This part closes a rudder servo's gear case, mounts the servo and carries the cable arm; 3,000 a year. Datum: joint face z = 0, output axis x = y = 0; the case spans x -30 to 10, y ±10.

- Below: a round-ended spigot, radius 8.99 about x -20 and 0, 2 high, with a 0.6 O-ring round it. M2 screws at x -27.8 and 7.8, y ±7.8, reach z 3.1.
- Output shaft: bearing 6 x 10 x 3 from z 10.6, then a 0.8 O-ring. Arm bearing 12 x 18 x 4 from z 14.1. The arm turns above z 14.3; its hub's boss, 8.4 across, reaches down inside that bearing to z 15.7.
- Flanged bushes, 3.52 across and 1.6 long, at x -11 and -20, seated at z 10.8; the pin at x -11 reaches z 12.45.
- Gears (radius, top): output 8.85, 7.5; x -11: 7.3, 10.4; x -20: 7.4, 2.8, then 4.7, 7.5, then 2.5, 10.6.
- Stop pin, 2 across at radius 6, to z 9.3; stop it at ±95 degrees from +x.
- Label, 10.5 x 15.3 and 0.2 thick, sunk in the top at x -17.5.
- Feet round a 41 x 21 opening, within 65 x 55, for servo grommets.

Load: 150 N lengthwise at the arm bearing, plus 2.64 N m. All in mm.

Bearing seats, gear rooms and feet in one part call for a stiff metal that machines well: 6061-T6, milled from a block. The underside is cut first, then the top.

The gear rooms are stepped to follow the wheels, which leaves more metal round the smaller ones. The spigot's room has a radius of 9.00 mm, 0.01 mm over the spigot, so it locates the gear axes. A wider gland at its mouth squeezes the O-ring by 23%.

The post is hollow, with a 0.8 mm wall beside the upper part of the arm bearing. At its shoulder, 2 mm below the pull, it bends by only 150 x 2 / 147 = 2 MPa. An arc-shaped pocket gives the stop pin its travel and stops it on round ends of 1.3 mm radius.

The feet are 2.7 mm thick and 9.6 mm wide, with gussets toward the case, and stand outside the opening. Their 4.5 mm holes open through 2.5 mm slots for grommets. The joint face sits 3.5 mm below them, inside the plywood.

CAD program (CadQuery, mm):

```python
"""Tray. Gear cover, bearing post and four feet in one piece; z = 0 is its joint face."""

from math import acos, atan2, cos, degrees, hypot, radians, sin, sqrt, tan
import cadquery as cq

EDGE = 0.3  # chamfer on the milled edges
LEAD_IN = 0.2
CASE_L, CASE_W, CASE_R, CASE_X = 40, 20, 1.5, -10  # standard servo body, for a 41 x 21 opening with room for the lead
SCREW_INSET = 2.2
CORNERS = [(CASE_X + i * (CASE_L / 2 - SCREW_INSET), j * (CASE_W / 2 - SCREW_INSET)) for i in (-1, 1) for j in (-1, 1)]
GASKET_GAP = 0.3
SPIGOT_R = 9
RING_GLAND_R = 9.45
RING_GLAND_H = 0.8
COVER_Z = 0.8
COVER_H = 2
CASE_H = 14.5
DECK_H = 5.3
CASE_Z = COVER_Z + COVER_H + GASKET_GAP
DECK_Z = CASE_Z + CASE_H + GASKET_GAP
TRAY_Z = DECK_Z + DECK_H
STAGES = [(0.3, 10, 50, 0.03), (0.3, 12, 48, 0.02), (0.4, 10, 35, 0.01), (0.5, 10, 34, 0.01)]
MIDDLE_X = -STAGES[3][0] * (STAGES[3][1] + STAGES[3][2]) / 2
MOTOR_X = MIDDLE_X - STAGES[0][0] * (STAGES[0][1] + STAGES[0][2]) / 2  # the second gear stands over the motor
PRESS = 0.02
FLOAT = 0.05
BUSH_D = 3.5
BUSH_SEAT_H = 1.8
BUSH_FLANGE_T = 0.2
FIRST_SEAT_L = 1
FIRST_PINION_W = 1.7
THIRD_SEAT_L = 2.75
THIRD_PINION_W = 4.8
FIRST_WHEEL_TOP = TRAY_Z + BUSH_FLANGE_T + FLOAT + FIRST_SEAT_L
THIRD_Z = FIRST_WHEEL_TOP + FIRST_PINION_W + FLOAT
THIRD_WHEEL_Z = THIRD_Z + THIRD_PINION_W
CEILING_Z = THIRD_WHEEL_Z + THIRD_SEAT_L + FLOAT + BUSH_FLANGE_T
OUTPUT_Z = THIRD_Z + 0.1
UPPER_BEARING = (6, 10, 3)
LARGE_BEARING = (12, 18, 4)
OUTPUT_W = 4.4
SHAFT_COLLAR_H = 3
END_FLOAT = 0.1  # under the upper bearing
RELIEF_D, RELIEF_H = 8.6, 0.2  # keeps a shoulder off the other ring
STOP_R = 6
STOP_D = 2
STOP_ANGLE = 95
SEAL_GLAND_D = 7.3
SEAL_GLAND_H = 1.1
UPPER_BEARING_Z = OUTPUT_Z + OUTPUT_W + SHAFT_COLLAR_H + END_FLOAT
SKIRT_H, FLANGE_T, GUSSET_H, STEP_H, PAD_H, SHOULDER_H = 3.5, 2.7, 1.9, 4, 3.1, 0.8
FLANGE_TOP = SKIRT_H + FLANGE_T
STEP_TOP = FLANGE_TOP + STEP_H
PAD_TOP = STEP_TOP + PAD_H
POST_Z = PAD_TOP + SHOULDER_H
TRAY_H = POST_Z + LARGE_BEARING[2]
FLANGE_HALF, NOSE_X, NOSE_HALF, ROOT_R = 11.8, -36.8, 10.5, 0.76
FOOT_Y, FRONT_FOOT_X, REAR_FOOT_X, FOOT_W, FOOT_END, FOOT_HOLE, FOOT_SLOT = 20, -27.8, 16.7, 9.6, 2.5, 4.5, 2.5  # takes servo grommets
LEG_ANGLE, CROTCH_R, LEDGE = 30, 15.5, 3
STEP_FRONT, GUSSET_HALF, GUSSET_SLOPE = -30, 13.5, (1.2, 1)
PAD_FRONT, PAD_HALF, BUMP_R = -23.8, 8.6, 6
LABEL_X = -17.5
LABEL_L = 10.8
LABEL_W = 15.6
LABEL_R = 1.3
LABEL_RECESS = 0.2
SHOULDER_D, POST_BORE, POST_DEPTH, SHAFT_HOLE = 13.6, 10.4, 2.7, 6.2
WHEEL_ROOM_H, GEAR_ROOM_H, STOP_ROOM_H, THIRD_ROOM_R, HUB_ROOM_R, PINION_ROOM_R = 3.7, 7.9, 9.6, 7.6, 6.4, 3.3
CORNER_TAP, CORNER_DRILL = 5, 6.2


def outline(half):
    """A sketch that is symmetric about y = 0, from the corners (x, y, radius) of its half."""
    corners = half + [(x, -y, r) for x, y, r in reversed(half) if y]
    points = [(x, y) for x, y, _ in reversed(corners)]
    sketch = cq.Sketch().polygon(points + points[:1])
    for x, y, r in corners:
        sketch = sketch.reset().vertices(cq.selectors.NearestToPointSelector((x, y, 0))).fillet(r)
    return sketch.reset()


def round_hull(circles):
    """The outline of a band stretched round circles (x, y, radius), listed anticlockwise."""
    spans = []
    for (x0, y0, r0), (x1, y1, r1) in zip(circles, circles[1:] + circles[:1]):
        out = atan2(y1 - y0, x1 - x0) - acos((r0 - r1) / hypot(x1 - x0, y1 - y0))
        spans.append(((x0 + r0 * cos(out), y0 + r0 * sin(out)), (x1 + r1 * cos(out), y1 + r1 * sin(out))))
    profile = cq.Workplane("XY").moveTo(*spans[0][0])
    for (_, end), (onward, _) in zip(spans, spans[1:] + spans[:1]):
        profile = profile.lineTo(*end).tangentArcPoint(onward, relative=False)
    return profile.close()


def stadium(radius):
    """The round-ended room between the motor's axis and the output's."""
    return round_hull([(MOTOR_X, 0, radius), (0, 0, radius)])


def raised(sketch, z):
    return cq.Workplane("XY", origin=(0, 0, z)).placeSketch(sketch)


def inner_edges(body, z):
    """The edges of the inner outline of the flat face at z."""
    face = body.faces("|Z").filter(lambda f: abs(f.Center().z - z) < 0.01).val()
    return body.newObject(face.innerWires()[0].Edges())


def on_leg(along, across):
    """A point of the rear leg, measured from the hole of its foot."""
    a = radians(LEG_ANGLE)
    return REAR_FOOT_X + along * sin(a) + across * cos(a), FOOT_Y + along * cos(a) - across * sin(a)


def leg_x(across, y):
    """Where a line along the rear leg crosses y."""
    x0, y0 = on_leg(0, across)
    return x0 + (y - y0) * tan(radians(LEG_ANGLE))


def flange():
    front, back, end = FRONT_FOOT_X - FOOT_W / 2, FRONT_FOOT_X + FOOT_W / 2, FOOT_Y + FOOT_END
    plate = outline([(NOSE_X + 1.2, 0, 50), (NOSE_X, NOSE_HALF, 2.5), (front, 14, 4), (front, end, 0.7), (back, end, 0.6),
                     (back, FLANGE_HALF, 10), (leg_x(-FOOT_W / 2, FLANGE_HALF), FLANGE_HALF, 9), (*on_leg(FOOT_END, -FOOT_W / 2), 0.7),
                     (*on_leg(FOOT_END, FOOT_W / 2), 0.7), (leg_x(FOOT_W / 2, 0), 0, CROTCH_R)])
    body = raised(plate, SKIRT_H).extrude(FLANGE_T)
    keyhole = (
        cq.Workplane("XY")
        .box(FOOT_W / 2, FOOT_SLOT, TRAY_H, centered=(False, True, False))
        .union(cq.Workplane("XY").circle(FOOT_HOLE / 2).extrude(TRAY_H))
    )
    for x, angle in ((FRONT_FOOT_X, 90), (REAR_FOOT_X, 90 - LEG_ANGLE)):
        foot = keyhole.rotate((0, 0, 0), (0, 0, 1), angle).translate((x, FOOT_Y, 0))
        body = body.cut(foot).cut(foot.mirror("XZ"))
    return body


def plinth_outline():
    """The foot of the gear cover, with a gusset toward each of the four feet."""
    half, rib = CASE_W / 2, FOOT_W / 2 - LEDGE
    return outline([(STEP_FRONT + 1.4, 0, 60), (STEP_FRONT - 0.14, half + 1, 1), (FRONT_FOOT_X, GUSSET_HALF, 1.5), (FRONT_FOOT_X + 4, GUSSET_HALF, 1.5),
                    (FRONT_FOOT_X + 6.6, half, 5), (7, half, 6), (10.8, GUSSET_HALF, 1.5), (13.2, GUSSET_HALF, 1.5),
                    (leg_x(rib, 12.4), 12.4, 0.8), (leg_x(rib, 0), 0, CROTCH_R + LEDGE)])


def step_outline():
    half, rib = CASE_W / 2, FOOT_W / 2 - LEDGE
    return outline([(STEP_FRONT + 1.4, 0, 60), (STEP_FRONT, half, 0.6), (leg_x(rib, half), half, 0.45), (leg_x(rib, 0), 0, CROTCH_R + LEDGE)])


def pad():
    corner_r, blend_r = 0.6, 2.5
    # The blend between the front and the bump touches them at blend_y and (bump_x, bump_y)
    blend_x = PAD_FRONT - blend_r
    blend_y = sqrt((BUMP_R + blend_r) ** 2 - (blend_x - MOTOR_X) ** 2)
    share = BUMP_R / (BUMP_R + blend_r)
    bump_x, bump_y = MOTOR_X + share * (blend_x - MOTOR_X), share * blend_y
    return (
        cq.Workplane("XY", origin=(0, 0, STEP_TOP))
        .moveTo(0, -PAD_HALF)
        .threePointArc((PAD_HALF, 0), (0, PAD_HALF))
        .lineTo(PAD_FRONT + corner_r, PAD_HALF)
        .tangentArcPoint((PAD_FRONT, PAD_HALF - corner_r), relative=False)
        .lineTo(PAD_FRONT, blend_y)
        .tangentArcPoint((bump_x, bump_y), relative=False)
        .threePointArc((MOTOR_X - BUMP_R, 0), (bump_x, -bump_y))
        .tangentArcPoint((PAD_FRONT, -blend_y), relative=False)
        .lineTo(PAD_FRONT, corner_r - PAD_HALF)
        .tangentArcPoint((PAD_FRONT + corner_r, -PAD_HALF), relative=False)
        .close()
        .extrude(PAD_H)
    )


def gear_room():
    return round_hull([(MOTOR_X, 0, HUB_ROOM_R), (0, 0, SPIGOT_R)])


def third_room():
    return round_hull([(MOTOR_X, 0, PINION_ROOM_R), (MIDDLE_X, 0, THIRD_ROOM_R)])


def stop_room():
    """The arc that the stop pin runs in; its round ends are the stops."""
    width = STOP_D + 0.6
    sweep = radians(STOP_ANGLE - degrees((width - STOP_D) / 2 / STOP_R))
    inner, outer = STOP_R - width / 2, STOP_R + width / 2
    return (
        cq.Workplane("XY")
        .moveTo(outer * cos(sweep), -outer * sin(sweep))
        .threePointArc((outer, 0), (outer * cos(sweep), outer * sin(sweep)))
        .tangentArcPoint((inner * cos(sweep), inner * sin(sweep)), relative=False)
        .threePointArc((inner, 0), (inner * cos(sweep), -inner * sin(sweep)))
        .tangentArcPoint((outer * cos(sweep), -outer * sin(sweep)), relative=False)
        .close()
        .extrude(STOP_ROOM_H)
        .union(cq.Workplane("XY").circle(UPPER_BEARING[1] / 2 + LEAD_IN).extrude(STOP_ROOM_H))
    )


bore, outside, width = UPPER_BEARING
pocket_top = UPPER_BEARING_Z + width - TRAY_Z
post_r, floor = (LARGE_BEARING[0] + PRESS / 2) / 2, TRAY_H - POST_DEPTH

tray = flange().faces(">Z").edges().chamfer(EDGE)
case = cq.Workplane("XY").center(CASE_X, 0).rect(CASE_L, CASE_W).extrude(SKIRT_H).edges("|Z").fillet(CASE_R)
tray = tray.union(case).union(raised(plinth_outline(), FLANGE_TOP).extrude(GUSSET_H))
tray = inner_edges(tray, FLANGE_TOP).fillet(ROOT_R)

run, fall = GUSSET_SLOPE
top = FLANGE_TOP + GUSSET_H
slope = (
    cq.Workplane("YZ")
    .polyline([(GUSSET_HALF - 1.1 * run, top + 0.1 * fall), (GUSSET_HALF + 0.1 * run, top - 1.1 * fall), (GUSSET_HALF + 0.1 * run, top + 0.1 * fall)])
    .close()
    .extrude(CASE_L, both=True)
)
tray = tray.cut(slope).cut(slope.mirror("XZ"))

tray = tray.union(raised(step_outline(), FLANGE_TOP + GUSSET_H).extrude(STEP_H - GUSSET_H))
tray = tray.faces(">Z").edges().chamfer(EDGE)
tray = tray.union(pad()).faces(">Z").edges().chamfer(EDGE)
tray = inner_edges(tray, STEP_TOP).fillet(ROOT_R)
label = (
    cq.Workplane("XY", origin=(LABEL_X, 0, PAD_TOP - LABEL_RECESS))
    .rect(LABEL_L, LABEL_W)
    .extrude(LABEL_RECESS)
    .edges("|Z")
    .fillet(LABEL_R)
)
tray = tray.cut(label)

# Hollow post for the 6701 bearing
post = (
    cq.Workplane("XZ")
    .polyline([(0, PAD_TOP), (SHOULDER_D / 2, PAD_TOP), (SHOULDER_D / 2, POST_Z), (post_r, POST_Z), (post_r, TRAY_H - EDGE), (post_r - EDGE, TRAY_H),
               (POST_BORE / 2, TRAY_H), (POST_BORE / 2, floor), (0, floor)])
    .close()
    .revolve(360, (0, 0, 0), (0, 1, 0))
)
tray = tray.union(post)

# Gland of the case's O-ring and gear rooms
tray = tray.cut(stadium(RING_GLAND_R).extrude(RING_GLAND_H))
tray = inner_edges(tray, 0).chamfer(LEAD_IN)
tray = (
    tray.cut(stadium(SPIGOT_R).extrude(WHEEL_ROOM_H))
    .cut(gear_room().extrude(GEAR_ROOM_H))
    .cut(stop_room())
    .cut(third_room().extrude(CEILING_Z - TRAY_Z))
)

# MR106 pocket, seal gland and shaft hole
for diameter, top in ((outside - PRESS / 2, pocket_top), (RELIEF_D, pocket_top + RELIEF_H), (SEAL_GLAND_D, pocket_top + RELIEF_H + SEAL_GLAND_H), (SHAFT_HOLE, TRAY_H)):
    tray = tray.cut(cq.Workplane("XY").circle(diameter / 2).extrude(top))

# Bush seats and threads of the case screws
bush_seats = (
    cq.Workplane("XY", origin=(0, 0, CEILING_Z - TRAY_Z))
    .pushPoints([(MIDDLE_X, 0), (MOTOR_X, 0)])
    .circle(BUSH_D / 2)
    .extrude(BUSH_SEAT_H)
)
tray = (
    tray.cut(bush_seats)
    .cut(cq.Workplane("XY").pushPoints(CORNERS).circle(1).extrude(CORNER_TAP))
    .cut(cq.Workplane("XY").pushPoints(CORNERS).circle(0.8).extrude(CORNER_DRILL))
)

result = tray
```
